When a well pump stops, this moving member must shut by itself and keep the delivery pipe full. Surges from above reach 14 bar. In service 30 l/min flows upward past it, and the speed in the gap should stay under 2 m/s.

Zero is the top of the fixed plastic seat. From there a cone narrows downward, from 34.8 mm diameter to 27.6 mm at −6.2 mm. Below, the throat widens again. Above, a fixed guide hub has an 8.8 mm bore from 9.2 to 17.2 mm, and its lower face can end the lift. Three legs carry the hub; they stand outside a 36.6 mm circle, in a chamber of 44 mm bore. Space above the hub is free up to 28 mm. On the axis below, a spinning screw head, 9.2 mm across its corners, ends at −15.9 mm.

The member must stay nearly square to the seat over its whole travel, in water with fine sand. We make 20,000 pumps a year.

Sealing and carrying the surge are kept apart. A bought 24 × 4 mm O-ring sits in a deep groove of 25 mm diameter, stretched 4%, and is squeezed 0.5 mm by the cone. Below it, the poppet's floor has the same slope as the cone and lands on it. A 14 bar surge over a 32 mm circle is about 1,126 N; on 116 mm² of projected land that is 9.7 MPa, which acetal carries.

The top is 2.2 mm thick, so the poppet lifts 7 mm to the guide hub. The narrowest gap is then 3.5 mm, about 337 mm², or 1.5 m/s.

It is guided at both ends. An 8 mm cross-shaped stem runs in the 8.8 mm bore and lets sand pass. Four wings, 27 mm across, run in the throat. They are 10 mm long, so 3 mm still engages at full lift, and the space between them clears the screw head.

It is injection moulded. Slides form the groove, and pockets in the top keep the walls even.

CAD program (CadQuery, mm):

```python
"""Poppet. Guided at both ends: by wings in the throat and a fluted stem in the guide. Its lip reaches past the middle of the O-ring's cord.
The ribbed floor lands in the seat's cone under the O-ring and takes the back pressure; the lip stays clear."""

import cadquery as cq

CORNER = 1  # radius of inside corners
DRAFT = 0.75
THROAT_R = 13.8
SEAT_CONE = (3.6, 6.2)
POPPET_R = 17
POPPET_WALL = 2.2
STEM_R = 4
LIFT = 7
GUIDE_L = 8
RING_CORD = 4
RING_GROOVE_R = 12.5
WING_L = 10
WING_GAP_R = 7


def section(points):
    """Half section through (radius, z) points."""
    return cq.Sketch().polygon([*points, points[0]])


guide, groove, wall = THROAT_R - 0.3, RING_GROOVE_R, POPPET_WALL
floor, under, tip = -RING_CORD, -RING_CORD - wall, -RING_CORD - wall - WING_L

wing_half = [(0.85, tip), (1, under), (3, under), (3, floor)]
wing_points = wing_half + [(-x, z) for x, z in reversed(wing_half)]
wing = (
    cq.Sketch()
    .polygon([*wing_points, wing_points[0]])
    .vertices(cq.selectors.BoxSelector((-2, under - 1, -1), (2, under + 1, 1)))
    .fillet(CORNER)
)
wing_space = (
    cq.Workplane("XZ")
    .placeSketch(section([(WING_GAP_R + 1, tip), (guide - 0.15, tip), (guide, under), (WING_GAP_R, under)]))
    .revolve(360, (0, 0, 0), (0, 1, 0))
)
wings = (
    cq.Workplane("XZ").placeSketch(wing).extrude(THROAT_R, both=True)
    .union(cq.Workplane("YZ").placeSketch(wing).extrude(THROAT_R, both=True))
    .intersect(wing_space)  # the wings leave room for the shaft's screw
)

half = (
    section([(0, under), (THROAT_R, under), (THROAT_R + wall * SEAT_CONE[0] / SEAT_CONE[1], floor), (groove, floor), (groove, 0),
             (POPPET_R, 0), (POPPET_R, wall), (0, wall)])
    .vertices(cq.selectors.BoxSelector((groove - 0.1, floor - 0.1, -1), (groove + 0.1, 0.1, 1)))
    .fillet(CORNER)
)
body = cq.Workplane("XZ").placeSketch(half).revolve(360, (0, 0, 0), (0, 1, 0))

pocket_outline = (
    cq.Sketch()
    .circle(groove - 1.8)
    .rect(2 * groove, 2, mode="s")
    .rect(2, 2 * groove, mode="s")
    .vertices()
    .fillet(CORNER)
)
pockets = (
    cq.Workplane("XY", origin=(0, 0, wall))
    .placeSketch(pocket_outline)
    .extrude(floor - wall, taper=DRAFT)
    .faces("<Z")
    .edges()
    .fillet(0.8 * CORNER)
)

stem_outline = (
    cq.Sketch()
    .rect(2 * STEM_R, 1.8)
    .rect(1.8, 2 * STEM_R)
    .clean()
    .vertices(cq.selectors.BoxSelector((-1, -1, -1), (1, 1, 1)))
    .fillet(CORNER)
)
stem = (
    cq.Workplane("XY", origin=(0, 0, wall))
    .placeSketch(stem_outline)
    .extrude(LIFT + GUIDE_L, taper=DRAFT)
)

result = body.union(wings).cut(pockets).union(stem)
```
